- Shaft of a 120 W motor that also drives a face gear directly, at 39:1.
- Datum: the gear's axis, 18 mm off this shaft's axis at 90°. Distances run from it toward the fan.
- Gear: 39 teeth, meshing from 20 to 30 mm; it needs a single-start right-hand thread of lead 3.2, pitch diameter 12 and 20° flanks.
- Lip seal for 15 mm at 40 to 47; fixed bearing 15 x 42 x 13 at 49 to 62. Both are fitted over the gear end.
- Cage rotor, bore 18, at 81 to 146.
- Floating bearing 12 x 28 x 8 at 162 to 170, lip seal for 12 mm at 172 to 178, fan hub at 182 to 198.
- 1640 rpm. At peak the mesh gives 1.1 kN of thrust at 6 mm radius and 0.45 kN sideways.
- 4,000 a year.

The thread slides on the gear all day, so its surface must be hard while the slim shaft behind it stays tough. 16MnCr5 gives both. Thread, neck and both seal tracks are case hardened, the seats are ground and the flanks polished. The grinder can't hold plain ends true, so each end has a 60° centre hole, 2.5 mm with a 5.3 mm mouth.

I cut the thread into the shaft itself. It is 14 mm across, so the 15 mm bearing and seal slide over it. Behind it a 9.2 mm neck lets the form tool run out. This is the weakest section: 1.1 kN at 6 mm plus 0.45 kN at 11 mm bend it with 11.6 N m, which gives about 150 N/mm², and the thrust adds 17. An R2 fillet eases the step to the journal. The thread groove ends with its middle at 36 mm and misses this fillet. If it ran on to 36.8 mm, it would nick the fillet up to 0.25 mm deep over a sixth of a turn, just where the shaft is bent most.

A 20 mm collar stops the rotor on one side and the fixed bearing on the other, and a ring groove locks that bearing. From there the diameters fall toward the fan, so each piece slides on from its own end. A flat at the tail drives the fan.

CAD program (CadQuery, mm):

```python
"""Rotor shaft. It lies along z, with z = 0 at the gear's axis and the fan toward -z, so the brief's distances are negative here (also in the names that end in _Y). The pinion is a right-hand thread, cut with one form tool."""

from math import radians, tan
import cadquery as cq

PRESS = 0.04
SMALL_FIT = 0.01
RING_T, RING_GROOVE_W = 1, 1.1  # DIN 471
RING_GROOVE = {12: 11.5, 15: 14.3, 16: 15.2, 17: 16.2}
PINION_BEARING = (15, 42, 13)
PINION_BEARING_Y = -62
LEAD = 3.2
PINION_TIP = 7
PINION_PITCH = 6
PINION_ROOT = 4.7
FLANK = 20
PINION_Y, RELIEF_Y, RELIEF_D, RELIEF_R = (-33.5, -15), -38, 9.2, 2
BARREL_END = -164
STACK_Y = (-146, -81)
ROTOR_SEAT_D = 18
ROTOR_COLLAR_D = 20
FAN_BEARING = (12, 28, 8)
FAN_BEARING_Z = -2
FAN_Y = -182
FAN_HUB_L = 16
FAN_FLAT = 4.8
FAN_PLAY = 0.2
ROTOR_END = FAN_Y - FAN_HUB_L - 4
CENTRE_D, CENTRE_MOUTH, CENTRE_DEEP = 2.5, 5.3, 5  # 60 degree holes for the grinder's centres


def turned(points):
    """Revolves a half section of (radius, z) points about the z axis."""
    return cq.Workplane("XZ").polyline(points).close().revolve(360, (0, 0, 0), (0, 1, 0))


def ring_groove(d, z0, fit=0):
    """The (radius, z) points of a DIN 471 groove from z0 upward, in a shaft of d + fit."""
    r, floor = (d + fit) / 2, RING_GROOVE[d] / 2
    return [(r, z0), (floor, z0), (floor, z0 + RING_GROOVE_W), (r, z0 + RING_GROOVE_W)]


def thread_half_width(radius):
    return LEAD / 4 + (PINION_PITCH - radius) * tan(radians(FLANK))


FAN_BEARING_Y = BARREL_END - FAN_BEARING_Z  # its face toward the rotor
FAN_RING = FAN_Y - FAN_HUB_L - FAN_PLAY - RING_GROOVE_W
PINION_RING = PINION_BEARING_Y + PINION_BEARING[2] - (RING_GROOVE_W - RING_T)


def rotor_shaft_section():
    tail, seat, collar, j = (FAN_BEARING[0] + SMALL_FIT) / 2, (ROTOR_SEAT_D + PRESS) / 2, ROTOR_COLLAR_D / 2, (PINION_BEARING[0] + SMALL_FIT) / 2
    return [(0, ROTOR_END), (tail - 0.6, ROTOR_END), (tail, ROTOR_END + 1), *ring_groove(FAN_BEARING[0], FAN_RING, SMALL_FIT), (tail, FAN_BEARING_Y), (tail + 2, FAN_BEARING_Y),
            (tail + 2, STACK_Y[0] - 4), (seat, STACK_Y[0] - 1), (seat, STACK_Y[1]), (collar, STACK_Y[1]), (collar, PINION_BEARING_Y), (j, PINION_BEARING_Y),
            *ring_groove(PINION_BEARING[0], PINION_RING, SMALL_FIT), (j, RELIEF_Y - 1.5), (j - 0.5, RELIEF_Y), (RELIEF_D / 2, RELIEF_Y), (RELIEF_D / 2, PINION_Y[0]),
            (PINION_TIP, PINION_Y[0]), (PINION_TIP, PINION_Y[1] - 1), (PINION_TIP - 1, PINION_Y[1]), (0, PINION_Y[1])]


over = PINION_TIP + 0.2
reach = RELIEF_D / 2 + 0.4
shaft = (
    turned(rotor_shaft_section())
    .edges(cq.selectors.BoxSelector((-reach, -reach, RELIEF_Y - 0.1), (reach, reach, RELIEF_Y + 0.1), boundingbox=True))
    .fillet(RELIEF_R)
)

groove = [(PINION_ROOT, thread_half_width(PINION_ROOT)), (over, thread_half_width(over)), (over, LEAD - thread_half_width(over)), (PINION_ROOT, LEAD - thread_half_width(PINION_ROOT))]
# the helix starts at the middle of the groove's section
helix = cq.Wire.makeHelix(LEAD, LEAD, PINION_PITCH, center=cq.Vector(0, 0, LEAD / 2))
turn = cq.Workplane("XZ").polyline(groove).close().sweep(helix, isFrenet=True).val()
for k in range(int(PINION_Y[0] // LEAD) - 1, int(PINION_Y[1] // LEAD) + 1):
    # each turn starts a quarter turn up the helix, so the groove ends with its middle at -36, clear of the fillet
    shaft = shaft.cut(turn.moved(cq.Location((0, 0, (k + 0.25) * LEAD), (0, 0, 1), 90)))

flat = (
    cq.Workplane("XY")
    .box(ROTOR_SEAT_D - FAN_FLAT, 2 * ROTOR_SEAT_D, FAN_Y - ROTOR_END, centered=(False, True, False))
    .translate((FAN_FLAT, 0, ROTOR_END))
)
shaft = shaft.cut(flat)

# a centre hole in each end
pilot, mouth = CENTRE_D / 2, CENTRE_MOUTH / 2
cone, point = (mouth - pilot) / tan(radians(30)), CENTRE_DEEP + pilot * tan(radians(30))
for end, way in ((ROTOR_END, 1), (PINION_Y[1], -1)):
    shaft = shaft.cut(turned([(0, end), (mouth, end), (pilot, end + way * cone), (pilot, end + way * CENTRE_DEEP), (0, end + way * point)]))

result = shaft
```
